A fixed 2U shelf hangs from the front posts of a 19-inch rack. This part carries the deck's right edge and fixes it to the right post.

Datum, mm: x outward from the shelf's mid-plane, y back from the post's front face, z up from the lower unit line.

- Post: inner edge x 225; M6 cage nuts at x 232.55, z 6.35, 38.1, 82.55. Face limits: x 241.3, z 0.4 to 88.5.
- Deck: 1.2 mm steel, edge x 219.5, underside z 10.2. Pegs 5 across, 0.7 long, point down at x 208, y 24 and 324. A rear lip rises from the deck, inner face y 348.8.
- Load: 123 N spread along the deck; 23 N·m at the post, including self-weight.
- Stop equipment sliding sideways; offer cable tying points; touch the post metal to metal.
- Mass: 0.5 kg at most.
- Dry rooms; black.
- 10,000 a year, plus as many mirror images.

The lower screw sets the thickness. 23 N·m over the 76.2 mm between outer screws pulls it with 300 N, which bends the ear. In 2 mm S235 I estimate 172 MPa, to be tested; 1.5 mm would give 306, above the 235 MPa yield.

The wall reaches the ear's top for 142 mm, then slopes to 35 mm above the ear's foot, since the moment falls rearward. Tail holes take cable ties. Full height throughout would add 0.15 kg to 0.40 and break the limit.

A 21 mm flange under the deck takes spot welds. A 5.4 mm hole locates the front peg, a lengthwise slot the rear. A 9 mm relief separates the flange's bend from the ear's.

The ear's 1.6 mm inside radius fits the 2 mm gap to the post. Being under one thickness, it needs both bends at 45 degrees to the rolling direction. One die blanks both hands. Black powder leaves the ear's back bare.

CAD program (OpenSCAD, mm):

```openscad
// Right side. Origin: where the wall's outer face meets the ear's front face, at the foot of the ear.

$fn = 96;
eps = 0.01;

U = 44.45;
PANEL_W = 482.6;
PANEL_H = 2 * U - 0.8;
RACK_HOLES_X = 465.1;
RACK_HOLES_Z = [for (z = [6.35 - U, -6.35, U - 6.35]) PANEL_H / 2 + z];
EAR_SLOT = [9, 7];  // for M6 rack screws; ends clear of the brake's die
BODY_W = 446;  // passes the 450 between the posts
DEPTH = 352;
DECK_T = 1.2;  // thickness and inside bend radius
DECK_TOP = 11;  // above the foot of the ears
DECK_Y = DEPTH / 2;
DECK_Z = DECK_TOP - DECK_T;  // underside
PEG_D = 5;  // half-shears, each a pit on top
PEG_PITCH = [416, 300];
SIDE_T = 2;  // for the pull of the lower rack screws on the ears
SIDE_R = 1.6;  // inside bend radius, small enough to clear the post's edge
SIDE_BEND = SIDE_R + SIDE_T;  // outside radius
EAR_W = (PANEL_W - BODY_W) / 2;
EAR_SLOT_X = (RACK_HOLES_X - BODY_W) / 2;
NOTCH = 2;  // a 90 degree vee on the line between the two units
WALL_L = 350;  // ends short of the rear lip, which leaves the corner open
TALL_L = 142;
TAIL_H = 35;
TAIL_Y = TALL_L + PANEL_H - TAIL_H;  // foot of the 45 degree slope
WALL_HOLE_Z = 21;
FRONT_HOLE_D = 5;
FRONT_HOLE_Y = 15;
TAIL_HOLE_D = 6.5;
TAIL_HOLES_Y = [255, 295, 335];
CORNER_R = 2;
SMALL_R = 1;
FLANGE_W = 21;  // weld flange under the deck
FOOT_Y = 8;  // the wall's foot behind the ear ends, and the flange begins
FLANGE_Y = 17;
FLANGE_Z = DECK_Z - SIDE_T;
FLANGE_BEND_Z = FLANGE_Z + SIDE_BEND;  // where the flat of the wall begins
RELIEF_Z = 14;  // top of the bend relief between foot and flange
SWEEP_R = 6;  // its corners, which lead the lower screw's pull into the wall
RELIEF_R = 2.5;
PEG_HOLE_D = PEG_D + 0.4;  // in the flange, for the front peg
PEG_SLOT_L = PEG_HOLE_D + 2;  // for the rear peg
PEG_X = (BODY_W - PEG_PITCH[0]) / 2;  // from the wall's outer face
PEGS_Y = [DECK_Y - PEG_PITCH[1] / 2, DECK_Y + PEG_PITCH[1] / 2];

function unit(v) = v / norm(v);

// outline through points [x, y, corner radius]
function rounded(points) = [
    for (i = [0 : len(points) - 1])
        let (
            n = len(points),
            q = points[(i + n - 1) % n],
            s = points[(i + 1) % n],
            p = [points[i][0], points[i][1]],
            r = points[i][2],
            a = unit([q[0], q[1]] - p),
            b = unit([s[0], s[1]] - p),
            half = acos(a * b) / 2,
            mid = unit(a + b),
            centre = p + mid * r / sin(half),
            middle = atan2(-mid[1], -mid[0]),
            swing = sign(cross(a, b)) * (90 - half),
            steps = ceil($fn * (180 - 2 * half) / 360)
        )
        each r == 0 ? [p] : [
            for (k = [0 : steps])
                let (angle = middle + swing * (1 - 2 * k / steps))
                centre + r * [cos(angle), sin(angle)]
        ]
];

module slot(length, d) {
    hull()
        for (x = [-1, 1] * (length - d) / 2)
            translate([x, 0]) circle(d = d);
}

module wall() {
    translate([-SIDE_T, 0, 0])
        rotate([90, 0, 90])
            linear_extrude(SIDE_T)
                difference() {
                    polygon(rounded([
                        [SIDE_BEND, 0, 0],
                        [FOOT_Y, 0, SMALL_R],  // heel of the foot
                        [FOOT_Y, RELIEF_Z, SWEEP_R],  // relief
                        [FLANGE_Y, RELIEF_Z, RELIEF_R],
                        [FLANGE_Y, FLANGE_BEND_Z, 0],
                        [WALL_L, FLANGE_BEND_Z, 0],
                        [WALL_L, TAIL_H, SMALL_R],
                        [TAIL_Y, TAIL_H, SMALL_R],
                        [TALL_L, PANEL_H, SMALL_R],
                        [SIDE_BEND, PANEL_H, 0]
                    ]));
                    translate([FRONT_HOLE_Y, WALL_HOLE_Z]) circle(d = FRONT_HOLE_D);
                    for (y = TAIL_HOLES_Y)
                        translate([y, WALL_HOLE_Z]) circle(d = TAIL_HOLE_D);
                }
}

module ear() {
    end_y = SIDE_BEND + SIDE_T / 2;  // laps the flat of the wall
    intersection() {
        translate([0, 0, -eps])
            linear_extrude(PANEL_H + 2 * eps)
                polygon(rounded([
                    [EAR_W + eps, 0, 0],
                    [-SIDE_T, 0, SIDE_BEND],
                    [-SIDE_T, end_y, 0],
                    [0, end_y, 0],
                    [0, SIDE_T, SIDE_R],
                    [EAR_W + eps, SIDE_T, 0]
                ]));
        translate([0, end_y + eps, 0])
            rotate([90, 0, 0])
                linear_extrude(end_y + 2 * eps)
                    difference() {
                        polygon(rounded([
                            [-SIDE_T - eps, 0, 0],
                            [EAR_W, 0, CORNER_R],
                            [EAR_W, PANEL_H / 2 - NOTCH, SMALL_R],
                            [EAR_W - NOTCH, PANEL_H / 2, SMALL_R],
                            [EAR_W, PANEL_H / 2 + NOTCH, SMALL_R],
                            [EAR_W, PANEL_H, CORNER_R],
                            [-SIDE_T - eps, PANEL_H, 0]
                        ]));
                        for (z = RACK_HOLES_Z)
                            translate([EAR_SLOT_X, z]) slot(EAR_SLOT[0], EAR_SLOT[1]);
                    }
    }
}

// weld flange
module flange() {
    top_z = FLANGE_BEND_Z + SIDE_T / 2;  // laps the flat of the wall
    intersection() {
        translate([0, WALL_L + eps, 0])
            rotate([90, 0, 0])
                linear_extrude(WALL_L - FLANGE_Y + 2 * eps)
                    polygon(rounded([
                        [-FLANGE_W - eps, FLANGE_Z, 0],
                        [0, FLANGE_Z, SIDE_BEND],
                        [0, top_z, 0],
                        [-SIDE_T, top_z, 0],
                        [-SIDE_T, DECK_Z, SIDE_R],
                        [-FLANGE_W - eps, DECK_Z, 0]
                    ]));
        translate([0, 0, FLANGE_Z - eps])
            linear_extrude(top_z - FLANGE_Z + 2 * eps)
                difference() {
                    polygon(rounded([
                        [-FLANGE_W, FLANGE_Y, CORNER_R],
                        [eps, FLANGE_Y, 0],
                        [eps, WALL_L, 0],
                        [-FLANGE_W, WALL_L, CORNER_R]
                    ]));
                    translate([-PEG_X, PEGS_Y[0]]) circle(d = PEG_HOLE_D);
                    translate([-PEG_X, PEGS_Y[1]]) rotate(90) slot(PEG_SLOT_L, PEG_HOLE_D);
                }
    }
}

union() {
    wall();
    ear();
    flange();
}
```
